A camera tilts through gears, and their play shakes the picture. Please design a torsion spring that always pushes the camera forward and down, so the teeth never change flank.

Travel is from 10° below level to 105° up. The camera's weight pulls backward with up to 0.3 N m when it looks straight up; near level it pulls forward. The drive can hold 0.85 N m all day.

The spring goes round a 14 mm hub and a 15 mm bearing flange, between two faces 15 mm apart. A fixed pin's near side is 10.6 mm from the axis. One leg rests on a 3 mm dowel in the housing at (−18.8, −9.9), x backward and y up from the axis, the other on a 3 mm dowel in the wheel, at (−14.1, 1.7) when the camera is 15° up. Dry outdoor use, 20 a year.

At straight up the spring must beat 0.3 N m, yet at the lower stop it needs only a little wind-up left. A soft spring of many turns does both: 3.7 N mm a degree, fitted with 30° of wind-up at 15° up. That gives 105 × 3.7 = 390 N mm at straight up, 444 at the top and 18 at the bottom, well within what the drive holds.

I coil it from 1.7 mm music wire that is bought zinc-coated, and stress relieve it. It must not be zinc plated after coiling: that lets hydrogen into such hard wire, which can then crack under its steady load. As fitted it has 6.8 turns of 18 mm mean diameter at 1.8 mm pitch. That clears the flange by 0.65 mm and the pin by 0.75 mm, and fills 14 of the 15 mm. Wound to the upper stop, the coil shrinks to 17.3 mm and still has 0.3 mm round the flange. At the upper stop the wire bears about 1,000 MPa, half its strength.

The coil is left-hand. Straight legs of 22 and 12.5 mm leave it at a tangent and reach 4 mm past their dowels' centres, so they can't slip off as the coil tightens.

The part in CadQuery (millimetres):

```python
"""Preload spring."""

import math
import cadquery as cq

WIRE_D, FREE_R, FREE_WRAP, COIL_PITCH, COIL_Z, COIL_START = 1.7, 9.1, 6.75 * 360, 1.8, 1.2, 150  # music wire EN 10270-1 DH
TILT_WIND_UP = 30
SPRING_LEVERS = (18, 8.5)
SPRING_TAIL = 4


def polar(radius, angle, across=0):
    a = math.radians(angle)
    return radius * math.cos(a) - across * math.sin(a), radius * math.sin(a) + across * math.cos(a)


def wound_coil(wind_up):
    """Radius and degrees of wrap of the spring as it is fitted."""
    wrap = FREE_WRAP + wind_up
    return round(FREE_R * FREE_WRAP / wrap, 1), wrap


def spring_wire(wind_up):
    """The wire's middle line: the housing's leg, the left-hand coil and the wheel's leg."""
    radius, wrap = wound_coil(wind_up)
    coil = cq.Wire.makeHelix(COIL_PITCH, COIL_PITCH * wrap / 360, radius, lefthand=True).moved(
        cq.Location((0, 0, COIL_Z), (0, 0, 1), COIL_START)
    )
    fixed, moving = (
        cq.Vector(*polar(0, angle, lever + SPRING_TAIL), 0)
        for angle, lever in zip((COIL_START, COIL_START - wrap), SPRING_LEVERS)
    )
    return fixed, coil, moving * -1


wind_up = TILT_WIND_UP

fixed, coil, moving = spring_wire(wind_up)
spring = (
    cq.Workplane(cq.Plane(coil.positionAt(0), normal=coil.tangentAt(0)))
    .circle(WIRE_D / 2)
    .sweep(cq.Workplane(obj=coil), isFrenet=True)
)
first = spring.faces("%PLANE").faces("<Z").val()
last = spring.faces("%PLANE").faces(">Z").val()
spring = spring.union(cq.Workplane(obj=cq.Solid.extrudeLinear(first, fixed)))
spring = spring.union(cq.Workplane(obj=cq.Solid.extrudeLinear(last, moving)))

result = spring
```
